- An upright anvil: busbar 3 to 10 mm thick is folded round it by a moving V, with an inside radius of 8 mm.
- Datum: the lower of two horizontal pins; forward means toward the V.
- Pins: 15.85 mm, the upper one 195 mm above the lower. The upper is pulled by hand; the lower stays in.
- With the upper pin out, the post must still stand, and must lift away so that closed bends come free.
- Frame: a 20.4 mm gap between straps at both pins.
- Stop: a 6 mm dowel across the gap, 37 mm forward at the lower pin's height.
- V: 82 degrees. At full stroke its sharp corner would lie 53.5 mm forward, and 3 mm bar must just be seated.
- Load: 166 kN rearward, midway between the pins, on bar as narrow as 40 mm; up to 87 kN on one pin.
- Greased, dusty. 3,000 a year.

Seating 3 mm bar in the V puts the nose tip 45 mm ahead of the pins. The nose tapers at 60 degrees, so the bar's legs, at 82, clear it.

As a beam on two pins the post needs depth along the push. It is 20 mm thick and 72 mm deep, and a 40 mm bar bends it to 83 kN x 87.5 mm / 16,000 mm³ = about 450 MPa. I use 42CrMo4, sawn and milled, hardened to 44 HRC and blackened.

The upper hole is round. The lower is a 16 mm slot open downward, so the post lifts off its pin. The push loads the slot's front wall, which is 20 mm thick, hollow above the pin's axis and flat below it. At best half the pin's width bears: 87 kN / (7.9 x 20 mm) = about 550 MPa, against a yield of some 1,200 MPa at 44 HRC. With the play the pin first touches along a line, and beds in there by a few hundredths of a millimetre; the slot's 0.15 mm of play leaves the post free to lift.

The nose is cut away at the foot, leaving a heel that stands on the dowel and keeps the free post upright.

CAD program (FreeCAD, mm):

```python
"""Post. Stands along z, with z = 0 midway between the pins, 97.5 mm above the lower one; the pin holes lie on y = 0 and the nose points to -y. The lower hole opens downward, so that the unpinned post lifts out and frees closed work."""

from math import cos, radians, sin, tan
import FreeCAD as App
import Part
from FreeCAD import Vector

OPENING = 160
STRAP_H = 35
STRAP_OFF = (OPENING + STRAP_H) / 2
PIN_HOLE = 16
REST_D = 6
POST_T, POST_NOSE, POST_BACK, POST_END = 20, 45, 27, 15.5
NOSE_R, NOSE_ANGLE = 8, 30  # nose radius
HEEL_Y, HEEL_R = -28, 2  # the step that stands on the dowel
POST_L = 2 * (STRAP_OFF + POST_END)

apex = -POST_NOSE - NOSE_R * (1 / sin(radians(NOSE_ANGLE)) - 1)
heel = apex + POST_T / 2 / tan(radians(NOSE_ANGLE))

# the nose arc runs tangent into both flanks
nose_x = NOSE_R * cos(radians(NOSE_ANGLE))
nose_y = -POST_NOSE + NOSE_R * (1 - sin(radians(NOSE_ANGLE)))
bottom = -POST_L / 2
nose = Part.Arc(Vector(-nose_x, nose_y, bottom), Vector(0, -POST_NOSE, bottom), Vector(nose_x, nose_y, bottom))
sides = Part.makePolygon([
    Vector(nose_x, nose_y, bottom),
    Vector(POST_T / 2, heel, bottom),
    Vector(POST_T / 2, POST_BACK, bottom),
    Vector(-POST_T / 2, POST_BACK, bottom),
    Vector(-POST_T / 2, heel, bottom),
    Vector(-nose_x, nose_y, bottom),
])
plan = Part.Face(Part.Wire([nose.toShape()] + sides.Edges))
post = plan.extrude(Vector(0, 0, POST_L))

for z in (-STRAP_OFF, STRAP_OFF):
    post = post.cut(Part.makeCylinder(PIN_HOLE / 2, 2 * POST_T, Vector(-POST_T, 0, z), Vector(1, 0, 0)))

slot = Part.makeBox(2 * POST_T, PIN_HOLE, POST_END, Vector(-POST_T, -PIN_HOLE / 2, -STRAP_OFF - POST_END))
step = Part.makeBox(2 * POST_T, POST_NOSE, STRAP_H, Vector(-POST_T, HEEL_Y - POST_NOSE, REST_D / 2 - STRAP_OFF - STRAP_H))
step = step.makeFillet(HEEL_R, [e for e in step.Edges if e.BoundBox.XLength > POST_T])
post = post.cut(slot).cut(step)

result = post.removeSplitter()
Part.show(result)
```
